Insulates the rear half of a stepper motor's wound stator. h = 0 is the stator's rear face, y the lead side.
- Stator 11.2 mm long; another insulator fills its front half. Eight poles with 3.2 mm necks; slots run from 13.6 mm to an octagon of 18.7 mm apothem, with openings of about 1.8 mm for the winding needle.
- Coils of 0.22 mm wire build up 1.85 mm and reach about 125 °C.
- Four winding ends need anchoring.
- A 0.8 mm board rests at h = 3.75, with 1.1 mm holes at (±17.6, 9.1) and (±9.1, 17.6).
- The cap's hub fills radius 13.1; its recess is 19.1 mm in apothem, with 4 mm pockets round those holes.
- A lead guide at y = 18.8 to 20.5 has a slot 3.4 mm wide near its outer end, to be shut up to h = 2.7.
- 100,000 a year.

Thin liners 5.4 mm long have to fill completely, so this is unfilled PA6, injection moulded. At 125 °C it must be a heat-stabilised grade, and ageing needs a test.

The liners are 0.65 mm thick at the root and taper to about 0.55 mm. They stop 0.2 mm short of mid-stack, so the two insulators don't meet. Saddles 0.6 mm thick, with 0.5 mm corner radii, carry the wire over the pole ends. The coils then stand 2.45 mm high, between an outer wall and inner lips of 2.7 mm. Gaps of 2.2 mm in liners and lips let the needle through.

Four 1.6 mm posts stand on the outer wall, clear of the coils. The winding ends wrap round them, and their shoulders carry the board at 3.75 mm. A 1 mm peg on each passes through the board and is heat staked to a 1.8 mm head. A T-shaped tongue, 3.2 mm wide at its end, shuts the guide's slot.

The model, in CadQuery:

```python
"""Rear insulator. The four ends of the windings are wrapped round its posts, which then carry the board."""

from math import cos, radians, sin, tan
import cadquery as cq

FRAME = 42
SHEET = 0.35
STATOR_SHEETS = 32  # the stack is gauged under load, and passes within 0.15 of its length
POLES = 8
POLE_PITCH = 360 / POLES
NECK_W = 3.2
SHOE_BACK = 13.6
YOKE = 18.7
LINER_PLAY, LINER_GAP, LINER_DRAFT = 0.05, 0.4, 0.5
LINER_T = 0.65  # 0.55 at the tip
SADDLE_T, SADDLE_R = 0.6, 0.5  # over the end of each pole
WALL = YOKE - LINER_PLAY  # from the axis; the wall goes on from the liners
WALL_H, LIP_R, LIP_H, MOULD_DRAFT = 2.7, 13.3, 2.7, 1
NEEDLE_GAP = 2.2
POST_D, POST_OUT, POST_SIDE = 1.6, 18.9, 6  # two on the wall behind each slanted pole on the lead side, outside the slots and the winding needle's path
PEG_D, PEG_HEAD_D, PEG_HEAD_H = 1, 1.8, 0.5
CONDUCTOR_D = 0.5
LEAD_H = 3.5  # the front pair, behind the stack
GUIDE_SINK = 0.5
MOUTH_W, MOUTH_FLARE = 2.9, 0.3  # takes two leads of 1.3 side by side
LEAD_IN, LEAD_IN_ANGLE = 0.4, 30  # for the leads into the guide, and for the guide into the cap
TONGUE_T, TONGUE_PLAY = 0.7, 0.1  # on the rear insulator; it shuts the guide's slot
BOARD_T = 0.8
STACK_L = STATOR_SHEETS * SHEET
BOARD_H = LEAD_H + CONDUCTOR_D / 2  # the board's edge lies between the stripped ends of the two pairs
BOARD_TOP = BOARD_H + BOARD_T
WINDOW_INSET = LINER_PLAY + LINER_T
LEAD_IN_W = LEAD_IN * tan(radians(LEAD_IN_ANGLE))


def turned(point, angle):
    x, y = point
    c, s = cos(radians(angle)), sin(radians(angle))
    return (x * c - y * s, x * s + y * c)


def by_slot(slot, out=POST_OUT):
    """The place beside a slot, on the side of its slanted pole."""
    return turned((out, POST_SIDE), slot * POLE_PITCH) if slot % 2 else turned((out, -POST_SIDE), (slot + 1) * POLE_PITCH)


REAR_POSTS = [by_slot(k) for k in range(POLES // 2)]


def spread(height, draft):
    """How far a drafted face leans over its height."""
    return height * tan(radians(draft))


def around(body, start=0):
    """One copy of the body for each pole, the first turned by the start angle."""
    copies = body.rotate((0, 0, 0), (0, 0, 1), start)
    for k in range(1, POLES):
        copies = copies.union(body.rotate((0, 0, 0), (0, 0, 1), start + k * POLE_PITCH))
    return copies


def octagon(apothem, z=0):
    """Has a flat, not a corner, on +x."""
    corner = (apothem, apothem * tan(radians(POLE_PITCH / 2)))
    return (
        cq.Workplane("XY", origin=(0, 0, z))
        .polyline([turned(corner, k * POLE_PITCH) for k in range(POLES)])
        .close()
    )


def neck_root(inset=0):
    """How far from the axis the side of a pole's neck meets the back of its shoe."""
    half = radians(POLE_PITCH / 2)
    return (SHOE_BACK + inset - (NECK_W / 2 + inset) * sin(half)) / cos(half)


def slot_corners(inset=0):
    """The five corners of the winding slot that lies on +x."""
    side = [turned((r, NECK_W / 2 + inset), -POLE_PITCH / 2) for r in (neck_root(inset), YOKE - inset)]
    return [*side, ((YOKE - inset) / cos(radians(POLE_PITCH / 2)), 0), *[(x, -y) for x, y in side[::-1]]]


def needle_gaps(end, draft):
    """Cutter for the gaps between the shoes, from z = 0 to its wider end."""
    wider = 2 * spread(abs(end), draft)
    return (
        cq.Workplane("XY", origin=(0, 0, end))
        .polarArray(SHOE_BACK, POLE_PITCH / 2, 360, POLES)
        .rect(4 + wider, NEEDLE_GAP + wider)
        .extrude(-end, taper=draft)
    )


GUIDE_TOP = FRAME / 2 - GUIDE_SINK


def peg(seat, top, staked):
    """Passes through the board from seat to top. Its head is heat staked from a straight end of the same volume."""
    shank = cq.Workplane("XY", origin=(0, 0, seat)).circle(PEG_D / 2)
    if staked:
        head = (
            cq.Workplane("XY", origin=(0, 0, top))
            .circle(PEG_HEAD_D / 2)
            .extrude(PEG_HEAD_H)
            .faces(">Z").edges().fillet(PEG_HEAD_H / 2)
        )
        return shank.extrude(top - seat).union(head)
    straight = top - seat + PEG_HEAD_H * (PEG_HEAD_D / PEG_D) ** 2
    return shank.extrude(straight).faces(">Z").edges().fillet(PEG_D / 4)


def insulator(wall_h):
    window = slot_corners(WINDOW_INSET)

    # outer wall
    bore = octagon(YOKE - WINDOW_INSET + spread(wall_h, LINER_DRAFT), wall_h).extrude(-wall_h, taper=LINER_DRAFT)
    wall = octagon(WALL).extrude(wall_h, taper=LINER_DRAFT).cut(bore)

    # lips that keep the coils off the rotor
    lip_bore = (
        cq.Workplane("XY", origin=(0, 0, LIP_H))
        .circle(LIP_R + spread(LIP_H, MOULD_DRAFT))
        .extrude(-LIP_H, taper=MOULD_DRAFT)
    )
    lips = (
        cq.Workplane("XY")
        .polyline([turned(p, (k + 0.5) * POLE_PITCH) for k in range(POLES) for p in (window[0], window[-1])])
        .close()
        .extrude(LIP_H, taper=MOULD_DRAFT)
        .cut(lip_bore)
        .cut(needle_gaps(LIP_H, MOULD_DRAFT))
    )

    saddle = (
        cq.Workplane("YZ", origin=(neck_root(WINDOW_INSET) - 0.5, 0, 0))
        .box(
            NECK_W + 2 * WINDOW_INSET,
            SADDLE_T,
            YOKE - WINDOW_INSET - neck_root(WINDOW_INSET) + 1,
            centered=(True, False, False),
        )
        .edges("|X and >Z").fillet(SADDLE_R)
    )

    # slot liners
    depth = (STACK_L - LINER_GAP) / 2
    opening = (
        cq.Workplane("XY", origin=(0, 0, -depth))
        .polyline(slot_corners(WINDOW_INSET - spread(depth, LINER_DRAFT)))
        .close()
        .extrude(depth, taper=LINER_DRAFT)
    )
    liner = (
        cq.Workplane("XY")
        .polyline(slot_corners(LINER_PLAY))
        .close()
        .extrude(-depth, taper=LINER_DRAFT)
        .cut(opening)
    )
    liners = around(liner, POLE_PITCH / 2).cut(needle_gaps(-depth, LINER_DRAFT))

    return wall.union(around(saddle)).union(lips).union(liners)


staked = True

former = insulator(WALL_H)

post = (
    cq.Workplane("XY")
    .circle(POST_D / 2)
    .extrude(BOARD_H, taper=LINER_DRAFT)
    .union(peg(BOARD_H, BOARD_TOP, staked))
)
for x, y in REAR_POSTS:
    former = former.union(post.translate((x, y, 0)))

# tongue that locates the lead guide and shuts its slot
stem = TONGUE_T / 2
bar = MOUTH_W / 2 + LEAD_IN_W - TONGUE_PLAY
tongue = (
    cq.Workplane("XY")
    .polyline([
        (-stem, WALL - LINER_T / 2),
        (stem, WALL - LINER_T / 2),
        (stem, GUIDE_TOP - TONGUE_T),
        (bar, GUIDE_TOP - TONGUE_T),
        (bar, GUIDE_TOP),
        (-bar, GUIDE_TOP),
        (-bar, GUIDE_TOP - TONGUE_T),
        (-stem, GUIDE_TOP - TONGUE_T),
    ])
    .close()
    .extrude(WALL_H, taper=LINER_DRAFT)
    .faces(">Y").edges(">Z").fillet(MOUTH_FLARE)
)

result = former.union(tongue)
```
